A date stamp's ink pad sits in this tray, which the user pushes out and replaces by hand and must not be able to fit upside down. Heights are from the paper and x, y from the middle: the frame's tunnel runs front to back for 20 mm, with ledges at 33.8 mm that start at x ±13.7, a width of 29.5 mm up to 36.1 mm and 28.4 mm above that, and a roof at 41.1 mm; at its middle a sprung V-shaped catch on each side, from 36.9 to 38.7 mm, reaches in to x ±13.6 with flanks at 30° to the travel, and the handle passes at y ±10.8. The foam pad measures 26.8 × 19.4 × 5 mm, holds water-based ink and shows its face downward at 35 mm, where type on a unit 25.2 mm wide presses with 2.5 N; 500,000 trays are needed a year.

Polypropylene withstands the water-based ink and slides well in the tunnel. The tray is a closed tub 7 mm high: 1 mm of roof, 5 mm of pad and a 1 mm rim that keeps fingers off the ink.

The pocket, 25.8 × 18.4 mm, squeezes the pad by 0.5 mm a side. Two beads, 0.2 mm high, bite into its edges, so no glue is needed.

Rails along the rim make the tray 29.2 mm wide. They pass only in the wide lower part of the tunnel, so an upside-down tray jams. Their ends taper over 3 mm to lead in from either side.

A V-notch outside each end wall takes the catch and centres the tray, with about 0.8 mm of wall left behind it. The notches run up through the roof and the rails run down to the rim, so a straight-pull injection mould needs no slides.

CAD program (CadQuery, mm):

```python
"""Pad tray. A closed tub, open only where the type meets the pad.
Drawn as it sits, open side down, with its rim at z = 0, which is 34 mm above the paper."""

import math
import cadquery as cq

DRAFT = 0.5  # degrees
PLAY = 0.15  # bevel on the roof's front and back edges
FIT = 0.1  # a small overlap where rails and cuts meet the tub's walls
EDGE = 0.3  # broken edges and small lands
KEY_X = 14.2  # above the rails the tunnel is too narrow for them, so that no tray goes in upside down
CATCH_Z = 36.9
CATCH_X = 13.6
CATCH_ANGLE = 30
TRAY_X, TRAY_Z, TRAY_H, TRAY_BEVEL = 14.1, 34, 7, 1
TRAY_Y = 10.4
TRAY_WALL = 1.2
TRAY_ROOF = 1
PAD_R = 1
BEAD, BEAD_Z, BEAD_L = 0.2, 1, 21
RAIL_X, RAIL_H = 14.6, 1.8
RAIL_LEAD = 3


def rounded(length, width, radius):
    return cq.Sketch().rect(length, width).vertices().fillet(radius)


def catch():
    """The V of the right-hand catch's notch in the tray."""
    half = (KEY_X + FIT - CATCH_X) / math.tan(math.radians(CATCH_ANGLE))
    return (
        cq.Workplane("XY")
        .workplane(offset=CATCH_Z - TRAY_Z - 2 * EDGE)
        .polyline([(CATCH_X, 0), (KEY_X + FIT, -half), (KEY_X + FIT, half)])
        .close()
        .extrude(TRAY_H)
        .edges("|Z")
        .edges("<X")
        .fillet(EDGE)
    )


def tray_pocket():
    pocket = (
        cq.Workplane("XY")
        .placeSketch(rounded(2 * (TRAY_X - TRAY_WALL), 2 * (TRAY_Y - TRAY_WALL), PAD_R))
        .extrude(TRAY_H - TRAY_ROOF, taper=DRAFT)
        .faces(">Z")
        .edges()
        .fillet(EDGE)
    )
    beads = (  # beads that bite into the pad
        cq.Workplane("YZ")
        .pushPoints([(side * (TRAY_Y - TRAY_WALL + BEAD), BEAD_Z) for side in (-1, 1)])
        .circle(2 * BEAD)
        .extrude(BEAD_L / 2, both=True)
    )
    return pocket.cut(beads)


bevelled = (
    cq.Workplane("XY")
    .box(2 * (TRAY_X + FIT), 2 * TRAY_Y, TRAY_H, centered=(True, True, False))
    .faces(">Z")
    .edges("|Y")
    .chamfer(TRAY_BEVEL)
)
tray = (
    cq.Workplane("XY")
    .placeSketch(rounded(2 * TRAY_X, 2 * TRAY_Y, EDGE))
    .extrude(TRAY_H, taper=DRAFT)
    .intersect(bevelled)
    .faces(">Z")
    .edges("|X")
    .chamfer(PLAY)
)

# rails that run on the ledges, with a long lead-in each way
x, y = TRAY_X - FIT, TRAY_Y - EDGE
right = [(x, -y), (RAIL_X, RAIL_LEAD - y), (RAIL_X, y - RAIL_LEAD), (x, y)]
left = [(-px, py) for px, py in reversed(right)]
rails = cq.Workplane("XY").polyline(right + left).close().extrude(RAIL_H)
tray = tray.union(rails)

notch = catch()
tray = tray.cut(notch).cut(notch.mirror("YZ"))  # a notch outside each end wall
tray = tray.cut(tray_pocket())

result = tray
```
